In a servo's gear train, one small shaft turns on top of a die-cast aluminium post. This part is its lower bearing.

- Seat: a 4.0 mm bore from the post's top face (z = 0) downward. The post is 5.95 across at the top. Another gear turns below z = -3.9.
- Shaft: ground steel, 1.96 across, reaching down to z = -2.1, with a 0.12 root radius under its shoulder.
- The shoulder, about 2.7 across, must run at z = 0.3. The wheel round it then clears the post.
- Load 40 N sideways at stall; about 1,000 rpm; light axial load.
- Greased at assembly, put in with a bench press, 20,000 a year.

A steel shaft should not run in bare cast aluminium, so this is a phosphor-bronze bush, turned from bar. The pressure is low: 40 N on roughly 2 x 2.1 mm is about 10 MPa.

The body is 4.02 across, 0.02 tight in the post, and 2.2 long, which stays clear of the gear below. A 0.2 chamfer starts it straight under the press.

A flange 5 across and 0.3 thick stops the bush at the right depth and is also the thrust face at z = 0.3. It stays inside the post's top. The bore is 2 mm to H7, for 0.04 of running play before pressing closes it slightly. Its upper edge is countersunk by 0.1 a side, towards the shaft's root radius.

The model, in CadQuery:

```python
"""Post bush."""

import cadquery as cq

PRESS = 0.02  # interference of the bush in the post
BREAK = 0.1  # chamfer on small turned edges
bore = 2  # H7
outside = 4
length = 2.2  # in its seat
thrust_d = 5  # its flange
THRUST_T = 0.3  # the flange stands this far out of the seat

result = (
    cq.Workplane("XY")
    .circle((outside + PRESS) / 2)
    .extrude(-length)
    .faces("<Z")
    .edges()
    .chamfer(2 * BREAK)
    .faces(">Z")
    .workplane()
    .circle(thrust_d / 2)
    .extrude(THRUST_T)
    .faces(">Z")
    .workplane()
    .cskHole(bore, bore + 2 * BREAK, 90)
)
```
